The tilting ball of an aircraft's camera turret opens on one side, and this is the lid: it closes the ball against spray and holds the bearing at one end of the tilt axis, with about 9 N on it at launch. Along the tilt axis from the ball's centre, the ball's shell, of radius 51 mm with a 1.8 mm wall, ends at 22 mm; the bearing, 16 mm outside and 5 mm wide, lies from 36 to 41 mm, and a fixed cheek stands at 44 mm. Wires run through the bearing, and three 2.2 mm tapping screws go through the lid and a camera plate, whose outer face is at 16.5 mm, into posts at (−12, 30), (−12, −30) and (32, 0) across the axis. A year's need is 60.

The lid continues a sphere outside and carries a bearing, posts and a lip inside. Printing in resin makes all that at once, with the same 1.8 mm wall as the shell.

I cut the sphere flat at 41 mm, flush with the bearing, which leaves 3 mm to the cheek. The bearing sits in a boss 21 mm across, against a 1.5 mm shoulder with a 14 mm hole for the wires. A printed bore isn't true enough for it, so the seat prints small and is bored to 16.1 mm; the bearing is then bonded in.

Three posts, 7.6 mm across, reach down to the camera plate. The same screws thus clamp lid and plate, and their heads sit in wells, 3.5 mm above the plate.

At the joint a lip 1.5 mm thick reaches 2.5 mm into the shell with 0.2 mm of play. It centres the lid and turns spray away from the seam.

The part in FreeCAD (millimetres):

```python
"""Ball cap."""

import math
import FreeCAD as App
import Part
from FreeCAD import Vector

GLUE = 0.1  # bond line
LEAD_IN = 0.5
FAR = 2000
M2_CLEAR = 2.4
BALL = 51
BALL_WALL = 1.8
BALL_FLAT = 41
BALL_SPLIT = 22
BALL_POSTS = [(-12, 30), (-12, -30), (32, 0)]
CAMERA = (56, 30, 36)
CAMERA_PLATE = 1.5
TILT_BEARING = (8, 16, 5)
Y = Vector(0, 1, 0)


def cylinder(radius, y, height, x=0, z=0):
    """A cylinder along the tilt axis, from y towards +y."""
    return Part.makeCylinder(radius, height, Vector(x, y, z), Y)


TRUNNION_Y = BALL_FLAT - TILT_BEARING[2]  # the bearing's inner face


def ball_body(inset):
    """The ball about its tilt axis y, flat on both sides; the lens looks along -x."""
    flat = BALL_FLAT - inset
    slab = Part.makeBox(FAR, 2 * flat, FAR, Vector(-FAR / 2, -flat, -FAR / 2))
    return Part.makeSphere(BALL - inset, Vector(0, 0, 0), Y).common(slab)


PLATE_Y = (CAMERA[1] / 2, CAMERA[1] / 2 + CAMERA_PLATE)
CAP_SCREW_Y = PLATE_Y[1] + 3.5

rim = math.sqrt((BALL - BALL_WALL) ** 2 - BALL_SPLIT**2) - 2 * GLUE

room = ball_body(BALL_WALL)
room = room.cut(cylinder(TILT_BEARING[1] / 2 + 2.5, TRUNNION_Y - 1.5, 20))
for x, z in BALL_POSTS:
    room = room.cut(cylinder(3.8, -BALL, 2 * BALL, x, z))

cap = ball_body(0).cut(room)
cap = cap.common(Part.makeBox(FAR, FAR, FAR, Vector(-FAR / 2, BALL_SPLIT, -FAR / 2)))

ring = Part.makeCone(rim - LEAD_IN, rim, 0.5, Vector(0, BALL_SPLIT - 2.5, 0), Y)
ring = ring.fuse(cylinder(rim, BALL_SPLIT - 2, 4))
ring = ring.cut(cylinder(rim - 1.5, BALL_SPLIT - 5, 10))

posts = [cylinder(3.8, PLATE_Y[1], BALL_SPLIT - PLATE_Y[1], x, z) for x, z in BALL_POSTS]
cap = cap.multiFuse([ring] + posts).removeSplitter()

for x, z in BALL_POSTS:
    cap = cap.cut(cylinder(M2_CLEAR / 2, PLATE_Y[1] - 6, 12, x, z))
    cap = cap.cut(cylinder(2.4, CAP_SCREW_Y, BALL, x, z))
cap = cap.cut(cylinder(TILT_BEARING[1] / 2 + GLUE / 2, TRUNNION_Y, 10))
cap = cap.cut(cylinder(TILT_BEARING[1] / 2 - 1, TRUNNION_Y - 5, 10))

result = cap.removeSplitter()
Part.show(result)
```
